Rain must not enter an outdoor electronics box where a heat sink covers a window in its lid. From the window's centre, the opening is 97 x 50 mm with 3 mm corners, and a radio passes through it. The sink's flat base is 130 x 85 mm. Six M3 screws join lid and sink, at 0 and 49.6 mm to either side and 30 mm to front and rear. The lid is only 3 mm of ABS and bows between the screws, so the seal may ask no more than about 20 N of each. One goes into each rover, 50 a year.

A thin lid that bows needs a seal that is soft and thick enough to follow it. Solid rubber would bend the lid further, so I choose soft closed-cell EPDM foam, 2 mm thick, cut by laser from sheet.

The screws draw it down to 1.3 mm, a squeeze of 0.7 / 2 = 35%. Between them I estimate that at least 21% remains, to be tested with water.

The frame is 111 x 70 mm round a window that matches the lid's, so its band is 7 mm wide at the ends and 10 mm along the sides. The wider sides hold the screws: at the middle holes, 3.3 mm of foam remains on either side of the 3.4 mm opening. The whole frame lies under the sink.

CAD program (build123d, mm):

```python
"""Sink gasket."""

from functools import cache
from build123d import *

CLEAR = {3: 3.4, 4: 4.5, 5: 5.5, 6: 6.6, 8: 9, 10: 10.5}  # clearance holes by thread
FIN_PITCH = 6.2
SINK_SCREWS = (16 * FIN_PITCH, 60)
SINK_SCREW_AT = [(i * SINK_SCREWS[0] / 2, j * SINK_SCREWS[1] / 2) for i in (-1, 0, 1) for j in (-1, 1)]
RADIO_WINDOW = (97, 50)
SINK_GASKET = (111, 70)
SINK_GASKET_T = 2


@cache
def make_sink_gasket():
    with BuildPart() as gasket:
        with BuildSketch():
            RectangleRounded(*SINK_GASKET, 5)
            RectangleRounded(*RADIO_WINDOW, 3, mode=Mode.SUBTRACT)
        extrude(amount=SINK_GASKET_T)
        with Locations(*SINK_SCREW_AT):
            Hole(CLEAR[3] / 2)
    return gasket.part


result = make_sink_gasket()
```
